The swinging chain cage of a derailleur comes to rest when this pin meets a nylon lug on the knuckle, at either end of its swing. It stands 16 mm from the pivot in a steel plate whose M4 x 0.7 thread is 3.6 mm deep, from 1.6 mm above the plate's face to its back, where the chain runs. The lugs reach from 4.2 to 9.7 mm above the face, a dust ring of 12.6 mm radius turns with the plate round the pivot, and a hand can force the cage with 5 N m; the pin can be put in only after the cage spring has been wound, and 300,000 a year are needed.

Because it goes in after the spring is wound and must come out for service, the pin is a screw whose head is the stop. The shank is 3.6 mm long and ends flush with the plate's back, clear of the chain.

The head is 6 mm across, which leaves 0.4 mm to the dust ring. At 6.4 mm high it reaches 8 mm above the plate and overlaps the lugs by 3.8 mm.

A torque of 5 N m at 16 mm gives 310 N, acting about 4.5 mm above the seat. If the thread's 3.14 mm core had to carry all the bending, it would see about 460 MPa. Class 8.8 yields at 640 MPa, so I choose 23MnB4, cold headed, thread rolled, hardened and zinc plated. A 3 mm hexagon socket, 2.5 mm deep, turns it from above.

The model, in CadQuery:

```python
"""Stop pin. z = 0 is the head's seat, 1.6 mm above the plate's face; the head points up."""

import math

import cadquery as cq

SHEET = 2
KEY_PLAY = 0.06  # sockets for hexagon keys, ISO 2936
SCREW_D = 4
SCREW_PITCH = 0.7
STOP_D, STOP_H, STOP_KEY, STOP_SOCKET = 6, 6.4, 3, 2.5  # the head of an M4 screw, fitted once the spring is wound
STOP_ROUND = 0.4
STOP_COLLAR = 1.6


def hexagon(key, top, depth):
    """The socket for a hexagon key."""
    return (
        cq.Workplane("XY", origin=(0, 0, top))
        .polygon(6, (key + KEY_PLAY) / math.cos(math.pi / 6))
        .extrude(-depth)
    )


def thread_blank(d, pitch):
    """The radius on which a thread is rolled."""
    return (d - 0.65 * pitch) / 2


def threaded_end(d, pitch, length, runout):
    """Half section of a shank with a rolled thread, up to its shoulder."""
    return [(d / 2, -length), (d / 2, -runout), (thread_blank(d, pitch), -runout), (thread_blank(d, pitch), 0)]


length = SHEET + STOP_COLLAR
pin = (
    cq.Workplane("XZ")
    .polyline([
        (0, -length),
        *threaded_end(SCREW_D, SCREW_PITCH, length, SCREW_PITCH),
        (STOP_D / 2, 0),
        (STOP_D / 2, STOP_H),
        (0, STOP_H),
    ])
    .close()
    .revolve(360, (0, 0, 0), (0, 1, 0))
    .faces(">Z")
    .edges()
    .fillet(STOP_ROUND)
)

result = pin.cut(hexagon(STOP_KEY, STOP_H, STOP_SOCKET))
```
